- This body links a robot's forearm to its swinging hand and encloses two pairs of mitre gears in oil.
- Datum: where the forearm axis (x, forwards) crosses the swing axis (y).
- Rear, x = −240: a turning disc, 166 mm across, with ten M10 threads on a 144 mm circle. A bearing sleeve enters here, 80 mm across for 14 mm, then 70 mm until 80 mm deep and 58 mm until 188 mm deep. Two M8 screws, above and below at x = −182, key it.
- Side, y = +43: a reducer with a 66 mm spigot, nine M12 screws on a 104 mm circle and a 10 mm pin.
- Side, y = −43: a bearing stub with a 44 mm spigot and five M8 screws on a 66 mm circle.
- Gears: one pair 61 mm across and one 41 mm, both meeting at the datum. The larger pair turns off to +y, the smaller to −y.
- Zeroing: a sprung pin on the hand drops into a notch in the neck at x = −114, y = −40.5. A second pin, which finds a notch on the forearm, has its holder on the rear flange, with two M6 screws on a 146 mm circle.
- The hand's fork leaves 92 mm along y and 72 mm in front. At full swing it comes within 58 mm of the forearm axis, at x = −112, and needs a cushioned stop there.
- Loads: 3.6 kN m about y, 3.3 about x.
- 500 a year.

The body must be slim where the fork swings past, yet hollow enough for the gears. Ductile iron, sand-cast over one elbow-shaped core, gives this closed form with little machining.

The core is 64 mm across along the neck, just over the larger gears' 61 mm. Outside, the neck narrows to about 98 × 80 mm, with 8 mm walls at the sides. Taken as an ellipse, that section sees about 61 MPa at 3.6 kN m, and up to three times that, about 180 MPa, at the edges of the stop buffers' threaded holes. Ductile iron of grade 400-15 yields at 250 MPa.

At the rear an 18 mm flange takes the M10 screws from the front. A turned groove behind it makes room for their heads. The sleeve's two seats are bored from the same end.

The nose is 86 mm wide, which leaves 3 mm to the fork on each side. Its faces and spigot bores are machined square to the neck. Above and below the neck, at x = −112, milled seats with M6 threads take the stop buffers. An oil drain sits in the neck's side.

The part in CadQuery (millimetres):

```python
"""Wrist body."""

import math
import cadquery as cq

PITCH = {6: 1, 8: 1.25, 12: 1.75}
CLEARANCE = {10: 11}
DRAFT = 0.04  # slope of cast walls, a little over 2 degrees
LEAD = 0.5  # lead-in chamfers


def polar(radius, angle):
    return radius * math.cos(math.radians(angle)), radius * math.sin(math.radians(angle))


def ring(d, count, group=(0,)):
    """Spots on a bolt circle, singly or in groups."""
    return [polar(d / 2, 360 * k / count + off) for k in range(count) for off in group]


def side(origin, normal):
    """The workplane at origin that looks along normal, with its x along X."""
    return cq.Workplane(cq.Plane(origin, (1, 0, 0), normal))


def tapped(plane, spots, size, depth):
    """Blind threads below the plane, each with its core hole."""
    r, pitch = size / 2, PITCH[size]
    core, floor = r - pitch / 2, -depth - 2 * pitch
    tool = (
        cq.Workplane("XZ")
        .polyline([(0, 0), (r, 0), (r, -depth), (core, -depth), (core, floor), (0, floor - 0.36 * core)])
        .close()
        .revolve(360, (0, 0, 0), (0, 1, 0))
        .val()
    )
    return plane.pushPoints(spots).eachpoint(lambda loc: tool.moved(loc), True)


def tube_section(x, high, wide, reach):
    """Across x, from nearly square to round, with draft from y = 0: each corner is rounded off over its reach."""
    slant = high - wide * DRAFT / 2
    points = [(0, -high, 0), (wide, -slant, reach), (wide, slant, reach),
              (0, high, 0), (-wide, slant, reach), (-wide, -slant, reach)]
    spots, curves, ends = [cq.Vector(x, p[0], p[1]) for p in points], [], []
    for k in range(len(points)):
        a, b = spots[k - 1], spots[k]
        share = min(1 / (b - a).Length, 0.97 / max(points[k - 1][2] + points[k][2], 1))
        ends.append((a + (b - a) * (share * points[k - 1][2]), b + (a - b) * (share * points[k][2])))
    for k, (a, b) in enumerate(ends):
        curves.append(cq.Edge.makeLine(a, b))
        if points[k][2]:
            c = ends[(k + 1) % len(ends)][0]
            curves.append(cq.Edge.makeBezier([b, b + (spots[k] - b) * 0.56, c + (spots[k] - c) * 0.56, c]))
    return cq.Wire.assembleEdges(curves)


def lofted(section, rows, count=26):
    """A smooth body through rows, taken at even steps on curves that never overshoot them."""
    steps = [math.hypot(b[0] - a[0], b[1] - a[1]) for a, b in zip(rows, rows[1:])]
    rates = [[(v - u) / h for u, v in zip(a, b)] for a, b, h in zip(rows, rows[1:], steps)]
    slopes = [rates[0], *([2 * p * q / (p + q) if p * q > 0 else 0 for p, q in zip(a, b)] for a, b in zip(rates, rates[1:])), rates[-1]]
    wires = []
    for i in range(count):
        s, k = i * sum(steps) / (count - 1), 0
        while k < len(steps) - 1 and s > steps[k]:
            s, k = s - steps[k], k + 1
        t, h = s / steps[k], steps[k]
        wires.append(section(*((1 + 2 * t) * (1 - t) ** 2 * a + t * (1 - t) ** 2 * h * p + t * t * (3 - 2 * t) * b + t * t * (t - 1) * h * q
                               for a, b, p, q in zip(rows[k], rows[k + 1], slopes[k], slopes[k + 1]))))
    return cq.Workplane(obj=cq.Solid.makeLoft(wires))


NOSE_HALF, NECK_FACE, NECK_FLANGE, NECK_FLANGE_D = 43, -240, 18, 166
NECK_ROWS = [(-228, 61, 61, 61), (-190, 58, 56, 54), (-130, 51, 41, 34), (-90, 49, 40, 26), (-50, 54, 40, 16), (0, 68, 40, 12),
             (34, 59, 40, 12), (56, 39, 39, 12), (65, 20, 35, 12), (68, 7, 29, 12)]  # x, half height, half width, corner
A5_GAUGE, NECK_FLANK = 114, -40.5
NECK_SCREWS = ring(144, 2, group=(-44, -22, 0, 22, 44))
HOLDER_SCREWS = [polar(73, 66), polar(73, 80)]
A5_CARRIER_SCREWS = ring(104, 3, group=(-23, 0, 23))  # hold 3860 N m by friction; the brake gives 3580
A5_PIN_ANGLE = 60
A5_PIN = polar(52, A5_PIN_ANGLE)  # the spigot centres the carrier, and one flat-sided pin clocks it
A5_SPIGOT = 66
TRUNNION_SCREWS = ring(66, 1, group=(-100, -50, 0, 50, 100))
NECK_SEATS = ((80, 14), (70, 82))
NECK_RELIEF = (125, 6)

# Tube, neck flange and the two round bosses of the nose
rim, front = NECK_FLANGE_D / 2, NECK_FACE + NECK_FLANGE
flange_profile = (
    cq.Sketch()
    .polygon([(NECK_FACE, 0), (NECK_FACE, rim), (front + 1.5, rim), (front + 3.5, 0), (NECK_FACE, 0)])
    .vertices(">XY")
    .fillet(2)
)
flange = (
    cq.Workplane("XY")
    .placeSketch(flange_profile)
    .revolve(360, (0, 0, 0), (1, 0, 0))
    .rotate((0, 0, 0), (1, 0, 0), 20)
)
boss = (
    cq.Workplane("XY")
    .polyline([(0, 25), (62 + DRAFT * 21, 25), (62 + DRAFT * 3, NOSE_HALF), (0, NOSE_HALF)])
    .close()
    .revolve(360, (0, 0, 0), (0, 1, 0))
)
body = (
    lofted(tube_section, NECK_ROWS, 28)
    .union(flange, clean=False)
    .union(boss, clean=False)
    .union(boss.mirror("XZ"), clean=False)
)

# Room along the neck, with the stepped bore at its mouth
(seat_d, seat_end), (bore_d, bore_end) = NECK_SEATS
neck_profile = (
    cq.Sketch()
    .polygon([
        (NECK_FACE, 0),
        (NECK_FACE, seat_d / 2 + LEAD),
        (NECK_FACE + LEAD, seat_d / 2),
        (NECK_FACE + seat_end, seat_d / 2),
        (NECK_FACE + seat_end, bore_d / 2 + LEAD),
        (NECK_FACE + seat_end + LEAD, bore_d / 2),
        (NECK_FACE + bore_end, bore_d / 2),
        (NECK_FACE + bore_end, 32),
        (-16, 32),
        (-16, 0),
        (NECK_FACE, 0),
    ])
    .vertices(">XY")
    .fillet(4)
)
neck_room = cq.Workplane("XY").placeSketch(neck_profile).revolve(360, (0, 0, 0), (1, 0, 0))

# Room across the nose: spigot bore, cast floor and the bore through it
nose_room = (
    cq.Workplane("XY")
    .polyline([
        (0, NOSE_HALF),
        (A5_SPIGOT / 2 + LEAD, NOSE_HALF),
        (A5_SPIGOT / 2, NOSE_HALF - LEAD),
        (A5_SPIGOT / 2, NOSE_HALF - 50),
        (26 + DRAFT * 90, NOSE_HALF - 50),
        (26 + DRAFT * 95, -12),
        (22, -12),
        (22, -NOSE_HALF),
        (0, -NOSE_HALF),
    ])
    .close()
    .revolve(360, (0, 0, 0), (0, 1, 0))
)
body = body.cut(neck_room, clean=False).cut(nose_room, clean=False)

# Neck flange: a ring behind it, screw holes and the threads of the cartridge holder
relief = (
    cq.Workplane("YZ", origin=(front, 0, 0))
    .circle(NECK_FLANGE_D / 2 + 2)
    .circle(NECK_RELIEF[0] / 2)
    .extrude(NECK_RELIEF[1])
)
neck_face = cq.Workplane("YZ", origin=(NECK_FACE, 0, 0))
body = (
    body.cut(relief, clean=False)
    .cut(neck_face.pushPoints(NECK_SCREWS).circle(CLEARANCE[10] / 2).extrude(NECK_FLANGE + 5), clean=False)
    .cut(neck_face.pushPoints(HOLDER_SCREWS).circle(3).extrude(NECK_FLANGE + 2), clean=False)
)

# Nose: carrier and trunnion threads, and the pin hole
pin_hole = (
    cq.Workplane("XY")
    .polyline([(0, NOSE_HALF), (5 + LEAD, NOSE_HALF), (5, NOSE_HALF - LEAD), (5, NOSE_HALF - 10), (0, NOSE_HALF - 10)])
    .close()
    .revolve(360, (0, 0, 0), (0, 1, 0))
    .translate((A5_PIN[0], 0, A5_PIN[1]))
)
body = (
    body.cut(tapped(side((0, NOSE_HALF, 0), (0, 1, 0)), A5_CARRIER_SCREWS, 12, 90 - 75 + 2 * PITCH[12]), clean=False)
    .cut(tapped(side((0, -NOSE_HALF, 0), (0, -1, 0)), TRUNNION_SCREWS, 8, 40 - 28 + 2 * PITCH[8]), clean=False)
    .cut(pin_hole, clean=False)
)

# The 90 degree notch into which a zeroing cartridge's pin drops
notch = (
    cq.Workplane("XY")
    .polyline([
        (0, NECK_FLANK - 1),
        (5, NECK_FLANK - 1),
        (1, NECK_FLANK + 3),
        (1, NECK_FLANK + 4),
        (0, NECK_FLANK + 4.36),
    ])
    .close()
    .revolve(360, (0, 0, 0), (0, 1, 0))
    .translate((-A5_GAUGE, 0, 0))
)
# For a taper plug, which seals in its thread and needs no spot face
neck_drain = cq.Workplane("XZ", origin=(-128, 43.5, 0)).circle(8).extrude(18)
body = body.cut(notch, clean=False).cut(neck_drain, clean=False)

# Spot faces with a thread in their middle, above and below
for way in (1, -1):
    buffer_seat = side((-112, 0, way * 48), (0, 0, way))
    sleeve_seat = side((-182, 0, way * 56), (0, 0, way))  # the screws' tips key the neck sleeve
    body = (
        body.cut(buffer_seat.circle(16).extrude(5), clean=False)
        .cut(tapped(side((-112, 0, way * 48), (0, 0, way)), [(0, 0)], 6, 10), clean=False)
        .cut(sleeve_seat.circle(9).extrude(5), clean=False)
        .cut(side((-182, 0, way * 56), (0, 0, way)).circle(4).extrude(-24), clean=False)
    )

result = body
```
